Design the core that passes torque between a 10 mm shaft and a moulded gear of glass-filled nylon. The shaft has a flat 3.5 mm from its axis. Peak torque is 7 N m, when a brush jams.

Along the shaft, from the outer face of its ball bearing (on the second shaft, the motor's, a 12 mm shoulder takes the bearing's place):
- 0: bearing. Its inner ring is 13.8 mm across; the outer ring begins at 13.9 mm and must not be touched.
- 3 mm: outer face of the plate round the bearing.
- 4 to 12 mm: the gear, module 2, 24 teeth. Its boss has room for a core of up to about 20 mm.
- 13 mm: a belt pulley, which must be kept at that distance.

Splash water gets in. Two per robot, 2,000 a year.

On a D-shaft, the torque presses on half of the flat, hardest at its edge. Over the 13 mm length the peak is 3 × 7,000 / (13 × 3.57²) = 127 MPa. Nylon would creep under that, so the shaft gets a steel core and the plastic gets a larger shape to hold.

That shape is a hexagon, 17 mm across flats, taken straight from hexagon bar. A groove 2 mm wide, turned down to 15 mm, fills with nylon and stops the gear from sliding off. The gear is moulded over the hub.

The inner end is a collar of 13.5 mm, 4 mm long. It bears on the inner ring only and brings the hexagon out past the plate. The total length of 13 mm sets the pulley's place without a separate spacer.

The bore is broached to 10.05 mm with its flat at 3.53 mm, a close sliding fit. Stainless 303 turns well and stands the water.

The part in CadQuery (millimetres):

```python
"""Gear hub. Steel takes the shaft's flat.

z runs outward along the shaft from the plate's inner face; the bearing's outer face lies at z = 12.
"""

import math

import cadquery as cq

GEAR_PLATE_T = 15
HUB_AF = 17
SHAFT_D = 10
SHAFT_FLAT = 3.5
SHOULDER_D = 13.5
BEARING_W = 6
PULLEY_AT = 25


def d_bore(d, flat, z0, z1):
    r = d / 2
    x = math.sqrt(r**2 - flat**2)
    return (
        cq.Workplane("XY", origin=(0, 0, z0))
        .moveTo(-x, flat)
        .threePointArc((0, -r), (x, flat))
        .close()
        .extrude(z1 - z0)
    )


GEAR_AT = GEAR_PLATE_T + 1
HUB_GROOVE = (15, GEAR_AT + 3, 2)  # diameter, place, width
HUB_BORE = (SHAFT_D + 0.05, SHAFT_FLAT + 0.03)


def hub_blank():
    (d, z, w), corners = HUB_GROOVE, HUB_AF + 4
    shoulder = (
        cq.Workplane("XY", origin=(0, 0, 2 * BEARING_W))
        .circle(SHOULDER_D / 2)
        .extrude(GEAR_AT - 2 * BEARING_W)
    )
    hexagon = (
        cq.Workplane("XY", origin=(0, 0, GEAR_AT))
        .polygon(6, HUB_AF / math.cos(math.pi / 6))
        .extrude(PULLEY_AT - GEAR_AT)
    )
    groove = cq.Workplane("XY", origin=(0, 0, z)).circle(corners / 2).circle(d / 2).extrude(w)
    return shoulder.union(hexagon).cut(groove)


result = hub_blank().cut(d_bore(*HUB_BORE, 0, PULLEY_AT))
```
